Under a racing quadcopter's frame plate hangs its battery, changed after every heat without tools. Datum: middle of the rotors, top of the 2 mm plate; nose to -y, sizes in mm.
- Battery: 18 wide, 16 to 18 high, 59 to 62 long, 42 g. It goes in from behind.
- Frame screws at (±7.5, -17.7) and (±7.5, 41), each with a steel bush, 3 in diameter and 0.8 long, under a 4.6 flange. Heads are 1.1 high and must not touch the battery.
- Two more screw heads, 3.5 across, under the plate at (0, ±18).
- A USB plug, 11 x 8.5, passes at (2.3, -2.3), long side at 45°, with the battery out.
- A power plug, 10.2 wide, stands at the tail from y = 41.8.
- The craft's soft nose takes the battery's front end between its cheeks, 18.4 apart and reaching down to z = -17.6. A step in them at y = -30 backs whatever guards that end.
- The craft lands on this part.
- 2,000 a year.

Landing gear and battery clamp in one calls for something elastic: moulded TPU. The side walls are 17.9 mm apart, so they grip an 18 mm battery lightly.

No strap or latch is needed. A rib on the floor presses a 17 mm battery up by 1.1 mm, and a lip 2.5 mm deep on the roof then stands behind it. Pulling the battery's tail down frees it. The floor runs forward as a toe and turns up, 2 mm thick, to guard the front end.

The roof is 3.7 mm thick but thins to 1 mm ears at the frame screws, which leaves 1.5 mm between heads and battery. The steel bushes take the screws' clamping, so the ears are only nipped. Triangular windows lighten the 1.6 mm walls. Openings in roof and floor let the USB plug through. Slides form the walls and the inside, and the soft lip and rib strip off the mould.

The model, in FreeCAD:

```python
"""Battery cage. The pack goes in from behind with its tail held down, and springs up in front of the lip; pulling its tail down frees it."""

import math
import FreeCAD as App
import Part
from FreeCAD import Vector

HEAD_D = 3.5
PLATE_T = 2
FRONT_Y = -20.8
TAIL_Y = 44
TAIL_R = 4
NOTCH_HALF, NOTCH_Y = 5.5, 41.4  # room for the power plug
USB_OPENING = (11.6, 9, 2.5)  # length, width and corner radius, in plate and cage
STACK = 25.5  # whoop board pattern, set cornerwise
POSTS = [(STACK / math.sqrt(2) * x, STACK / math.sqrt(2) * y) for x, y in ((1, 0), (0, 1), (-1, 0), (0, -1))]
STANDOFF_X, STANDOFF_FRONT, STANDOFF_REAR = 7.5, -17.7, 41
STANDOFFS = [(x, y) for y in (STANDOFF_FRONT, STANDOFF_REAR) for x in (STANDOFF_X, -STANDOFF_X)]
NOSE_BOTTOM = -17.6
GRIP = 0.1  # by which soft bores and pockets are smaller than what they hold
PACK_W = 18
PACK_H = 17
PACK_ROOM, ROOM_Y = (62.5, 17.4), -28  # length, height and front end; the soft cage takes packs 16 to 18 high and up to 62 long
CAGE_ROOF, CAGE_EAR, CAGE_WALL, CAGE_FLOOR, FLOOR_Y = 3.7, 1, 1.6, 1.6, (-12, 15)
RIB_W, RIB_SQUEEZE, RIB_RAMP = 4, 1.1, 5  # the floor's rib presses the pack up to the roof; drawn free
CATCH_W, CATCH_H, CATCH_L = 9, 2.5, 4  # a lip on the roof, behind the pack
TOE_T, TOE_HALF, TOE_TOP, TOE_R = 2, 7.4, -9.5, 3  # the floor runs on under the pack and turns up in front of it
SPACER, SPACER_FLANGE = (3, 0.8), (4.6, 0.3)  # diameter and height; the frame screws tighten on these and not on the soft ears
CAGE_H = CAGE_ROOF + PACK_ROOM[1] + CAGE_FLOOR
CAGE_INNER = (PACK_W - GRIP) / 2
CAGE_SIDE = [(-15, 0), (38, 0), (38, -6), (FLOOR_Y[1], CAGE_FLOOR - CAGE_H), (FLOOR_Y[1], -CAGE_H), (FLOOR_Y[0], -CAGE_H), (FLOOR_Y[0], CAGE_FLOOR - CAGE_H), (-15, -15)]  # y, and z from the plate's underside
CAGE_WINDOWS = [[(-11, -4.5), (-11, -16), (-1, -4.5)], [(2, -5.5), (-8, -17.5), (12, -17.5)], [(6, -4.5), (15.5, -16), (33, -4.5)]]
PACK_TOP = -PLATE_T - CAGE_ROOF
FLOOR_Z = PACK_TOP - PACK_ROOM[1]
DECK = PLATE_T + CAGE_H
BOARD_TURN = 45
USB_AT = (0, -3.2)  # upright socket under the board


def turned(point, angle):
    """A point of the circuit board's frame, which lies turned, in the craft's frame."""
    c, s = math.cos(math.radians(angle)), math.sin(math.radians(angle))
    return (point[0] * c - point[1] * s, point[0] * s + point[1] * c)


def rounded(corners, plane=App.Placement()):
    """A polygon on a plane from (x, y, corner radius)."""
    points = [Vector(x, y, 0) for x, y, radius in corners]
    bends = []
    for i, (x, y, radius) in enumerate(corners):
        corner = points[i]
        if radius > 0.1:
            before = (points[i - 1] - corner).normalize()
            after = (points[(i + 1) % len(points)] - corner).normalize()
            angle = before.getAngle(after) / 2
            reach = radius / math.tan(angle)
            middle = corner + (before + after).normalize() * (radius / math.sin(angle) - radius)
            bends.append((corner + before * reach, middle, corner + after * reach))
        else:
            bends.append((corner,))
    edges = []
    for i, bend in enumerate(bends):
        edges.append(Part.LineSegment(bends[i - 1][-1], bend[0]).toShape())
        if len(bend) == 3:
            edges.append(Part.Arc(*bend).toShape())
    face = Part.Face(Part.Wire(edges))
    face.Placement = plane
    return face


def rounded_rectangle(length, width, radius, centre, turn=0):
    """A rectangle around its centre."""
    x, y = length / 2, width / 2
    place = App.Placement(Vector(centre[0], centre[1], 0), App.Rotation(Vector(0, 0, 1), turn))
    return rounded([(-x, -y, radius), (x, -y, radius), (x, y, radius), (-x, y, radius)], place)


def disc(radius, centre):
    return Part.Face(Part.Wire(Part.makeCircle(radius, Vector(centre[0], centre[1], 0))))


def extrude_both(face, amount):
    """Extrude a face by the amount to each side."""
    normal = face.normalAt(0, 0)
    return face.translated(normal * -amount).extrude(normal * (2 * amount))


def both_sides(half):
    """The corners of a symmetric outline from those of its +x side."""
    return half + [(-x, *rest) for x, *rest in reversed(half) if x]


def across(y):
    """The plane across the craft at y, with x to the left and z up."""
    return App.Placement(Vector(0, y, 0), App.Rotation(Vector(1, 0, 0), 90))


def along(z):
    """The plane along the craft, with its x along y and its y up from z."""
    return App.Placement(Vector(0, 0, z), App.Rotation(Vector(1, 1, 1), 120))


def usb_opening():
    return rounded_rectangle(*USB_OPENING, turned(USB_AT, BOARD_TURN), BOARD_TURN)


def roof_holes():
    """In the cage's roof: for the power plug, the heads of two stack screws, the spacers and a USB plug."""
    holes = [rounded_rectangle(2 * NOTCH_HALF, 2 * (TAIL_Y - NOTCH_Y), 0.8, (0, TAIL_Y))]
    holes += [disc(HEAD_D / 2 + 0.3, post) for post in (POSTS[1], POSTS[3])]
    holes += [disc(SPACER[0] / 2, standoff) for standoff in STANDOFFS]
    holes.append(usb_opening())
    return holes


def ear_recesses():
    """They leave thin ears, so that the screw heads lie 1.5 clear of the pack."""
    size = 2 * SPACER_FLANGE[0]
    shift = (size - SPACER_FLANGE[0]) / 2 - 0.3
    recesses = []
    for x, y in STANDOFFS:
        centre = (x + math.copysign(shift, x), y + math.copysign(shift, y))
        recess = rounded_rectangle(size, size, 2, centre).translated(Vector(0, 0, PACK_TOP))
        recesses.append(recess.extrude(Vector(0, 0, CAGE_ROOF - CAGE_EAR)))
    return recesses


half, bottom, catch_y, toe_y = CAGE_INNER + CAGE_WALL, FLOOR_Z - CAGE_FLOOR, ROOM_Y + PACK_ROOM[0], ROOM_Y - TOE_T
under, side = App.Placement(Vector(0, 0, -PLATE_T), App.Rotation()), along(-PLATE_T)
(front, back), rib_top = FLOOR_Y, PACK_TOP - PACK_H + RIB_SQUEEZE

toe = extrude_both(rounded([(toe_y, TOE_TOP, 0), (toe_y, bottom, TOE_R), (front, bottom, 0), (front, FLOOR_Z, 0), (ROOM_Y, FLOOR_Z, 0.4), (ROOM_Y, TOE_TOP, 0)], along(0)), CAGE_INNER)
toe = toe.common(extrude_both(rounded(both_sides([(TOE_HALF - 1, bottom, 0), (TOE_HALF, FLOOR_Z, 0), (CAGE_INNER, NOSE_BOTTOM, 0), (CAGE_INNER, TOE_TOP, 1.5)]), across(0)), 50))
for x, y in STANDOFFS[:2]:  # way for the front screws and their driver
    toe = toe.cut(Part.makeCylinder(SPACER_FLANGE[0] / 2 + 0.2, 2 * DECK, Vector(x, y, -2 * DECK)))

cage = extrude_both(rounded([(*c, 0) for c in CAGE_SIDE], side), half)
lowest = [e for e in cage.Edges if e.BoundBox.ZMax < bottom + 0.01 and e.BoundBox.YLength > 1]
cage = cage.makeChamfer(1.4, lowest)
for window in CAGE_WINDOWS:
    cage = cage.cut(extrude_both(rounded([(*c, 0.8) for c in window], side), half + 1))
cage = cage.cut(Part.makeBox(2 * CAGE_INNER, 200, PACK_ROOM[1], Vector(-CAGE_INNER, -100, FLOOR_Z)))

rib = extrude_both(rounded([(front - 2, FLOOR_Z, 0), (back, FLOOR_Z, 0), (back - RIB_RAMP, rib_top, 3), (front, rib_top, 1)], along(0)), RIB_W / 2)
roof = rounded(both_sides([(half, FRONT_Y, 1.5), (half, TAIL_Y - 0.3, TAIL_R - 0.5)]), under).extrude(Vector(0, 0, -CAGE_ROOF))
catch = extrude_both(rounded([(catch_y, PACK_TOP, 0), (catch_y, PACK_TOP - CATCH_H, 0.3), (catch_y + 1.5, PACK_TOP - CATCH_H, 1), (catch_y + CATCH_L + 1.5, PACK_TOP, 0)], along(0)), CATCH_W / 2)
for piece in (toe, rib, roof, catch):
    cage = cage.fuse(piece).removeSplitter()

for hole in roof_holes():
    cage = cage.cut(hole.translated(Vector(0, 0, -PLATE_T)).extrude(Vector(0, 0, -CAGE_ROOF)))
cage = cage.cut(usb_opening().extrude(Vector(0, 0, -DECK)))
for recess in ear_recesses():
    cage = cage.cut(recess)

result = cage.removeSplitter()
Part.show(result)
```
